An arm carries one motor of a small quadcopter out from the body, and a pilot must be able to pull it out lengthwise after a crash with the other arms still clamped. Taking the frame's centre as datum, x right and y forward, the motor axis is at (59.1, 46.2) and the arm runs inward at 35° to x between two decks 4 mm apart, whose M2 screws pass at (19, 17) and (14.5, 3.2); a screw head 3.8 mm across hangs from the upper deck at (10, 10), a tie for the motor wires passes through a 2.2 mm hole in that deck at (18, 8.6), and neighbouring arms lie beyond the planes x = 0 and y = 0 and should brace this one. The motor pulls up with 5 N, has four M2 holes at 45° to the arm on a circle of 9 to 12 mm and a shaft clip under 5 mm across and 2 mm deep below its base, and 10,000 light, cheap arms are needed a year.

The decks fix the thickness at 4 mm, so width and material are left to choose. Phenolic laminate is light, routes cleanly and is strong enough: at the outer screw, 5 N × 49.6 mm on a net width of 9.5 mm gives 10 MPa, against roughly 100 MPa. It is soft, though, and the tip rises about 0.5 mm at full thrust.

Under the propeller the neck narrows to 6.9 mm, to block little air. The pad is 18 mm wide, with four 2.2 mm slots that cover every bolt circle and a blind recess, 5 mm across and 2 mm deep, for the clip.

The root forks round the hanging screw head with 0.15 mm a side. The fork opens inward, so the head guides the arm yet lets it slide out. A notch clears the wire tie, which must be cut before the arm is pulled. Two flats stop 0.05 mm short of the middle planes, where the neighbours brace it.

The model, in CadQuery:

```python
"""Arm A. Front right and rear left arm.

The origin is on the motor axis at the arm's underside; X points outward along the arm, Z up.
"""

from math import cos, radians, sin, tan
import cadquery as cq

WHEELBASE = 150
DIAGONAL_ANGLE = 38  # from the cross axis
ARM_ANGLE = 35
MOTOR_X = WHEELBASE / 2 * cos(radians(DIAGONAL_ANGLE))
MOTOR_Y = WHEELBASE / 2 * sin(radians(DIAGONAL_ANGLE))
ARM_T = 4
M2_CLEARANCE = 2.2
OUTER_ARM_SCREW = (19, 17)
INNER_ARM_SCREW = (14.5, 3.2)
STACK_PITCH = 20  # 20 x 20 mm M2 board pattern
STACK_SCREW = (STACK_PITCH / 2, STACK_PITCH / 2)
MOTOR_CIRCLES = (9, 12)  # M2 bolt circles of 14xx and 15xx motors
MOTOR_SLOT_R = sum(MOTOR_CIRCLES) / 4
MOTOR_SLOT_TRAVEL = (MOTOR_CIRCLES[1] - MOTOR_CIRCLES[0]) / 2
MOTOR_SLOT_ANGLE = 45
CLIP_RECESS_D = 5
CLIP_RECESS_DEPTH = 2
TIP_SLOT_X, TIP_SLOT_L, TIP_SLOT_W = 8.2, 3.2, 2.6
ARM_BLADE = [(12.6, 2, 2.5), (7, 7.2, 7), (0.3, 7.1, 9), (-5.2, 9.5, 3.5), (-14.5, 3.3, 20), (-33, 3.8, 120)]
ROOT_GAP = 0.05  # the roots brace each other across the frame's middle planes, with twice this play
ARM_ROOT = [  # of the front right arm, in the frame's coordinates
    (19, 24, 30), (6.5, 15.2, 10), (ROOT_GAP, 10.7, 1), (ROOT_GAP, 9, 1), (11, ROOT_GAP, 1), (17.5, ROOT_GAP, 1),
    (17.5, 5.5, 2), (15.8, 9.8, 1.5), (20.3, 10.2, 3), (26, 15.4, 30)]
FORK_L, FORK_W, FORK_R = 10, 4.1, 1  # the root forks round the stack screw's head, its pilot: an arm slides in and out alone


def aft(points):
    """The same points on the other side of the X axis, in reverse order."""
    return [(x, -y, *rest) for x, y, *rest in reversed(points)]


def on_arm(point):
    """A point of the frame, in the front right arm's own coordinates."""
    x, y = point[0] - MOTOR_X, point[1] - MOTOR_Y
    c, s = cos(radians(ARM_ANGLE)), sin(radians(ARM_ANGLE))
    return (x * c + y * s, y * c - x * s, *point[2:])


def rounded(corners):
    """The closed outline, each corner rounded to its radius."""
    points = [cq.Vector(x, y, 0) for x, y, _ in corners]
    outline = cq.Workplane("XY")
    for i, (_, _, radius) in enumerate(corners):
        corner = points[i]
        back = (points[i - 1] - corner).normalized()
        ahead = (points[(i + 1) % len(points)] - corner).normalized()
        half = back.getAngle(ahead) / 2
        start = corner + back * (radius / tan(half))
        middle = corner + (back + ahead).normalized() * (radius / sin(half) - radius)
        end = corner + ahead * (radius / tan(half))
        outline = outline.lineTo(start.x, start.y) if i else outline.moveTo(start.x, start.y)
        outline = outline.threePointArc((middle.x, middle.y), (end.x, end.y))
    return outline.close()


head_x, head_y = on_arm(STACK_SCREW)
arm = rounded(ARM_BLADE + [on_arm(corner) for corner in ARM_ROOT] + aft(ARM_BLADE)).extrude(ARM_T)

# Fork, with its mouth rounded
arm = (
    arm.faces(">Z").workplane(origin=(0, 0, 0))
    .pushPoints([(head_x - FORK_L / 2, head_y)])
    .slot2D(FORK_L + FORK_W, FORK_W)
    .cutThruAll()
)
mouth = cq.selectors.BoxSelector(
    (head_x - FORK_L, head_y - FORK_W / 2 - FORK_R, 0),
    (head_x - FORK_L / 2, head_y + FORK_W / 2 + FORK_R, ARM_T),
)
arm = arm.edges("|Z").edges(mouth).fillet(FORK_R)

# Motor slots and tip slot
arm = (
    arm.faces(">Z").workplane(origin=(0, 0, 0))
    .polarArray(MOTOR_SLOT_R, MOTOR_SLOT_ANGLE, 360, 4)
    .slot2D(MOTOR_SLOT_TRAVEL + M2_CLEARANCE, M2_CLEARANCE)
    .cutThruAll()
)
arm = (
    arm.faces(">Z").workplane(origin=(0, 0, 0))
    .pushPoints([(TIP_SLOT_X, 0)])
    .slot2D(TIP_SLOT_L, TIP_SLOT_W, 90)
    .cutThruAll()
)

# Arm screws and clip recess
arm = (
    arm.faces(">Z").workplane(origin=(0, 0, 0))
    .pushPoints([on_arm(OUTER_ARM_SCREW), on_arm(INNER_ARM_SCREW)])
    .hole(M2_CLEARANCE)
)
arm = (
    arm.faces(">Z").workplane(origin=(0, 0, 0))
    .pushPoints([(0, 0)])
    .hole(CLIP_RECESS_D, CLIP_RECESS_DEPTH)
)

result = arm
```
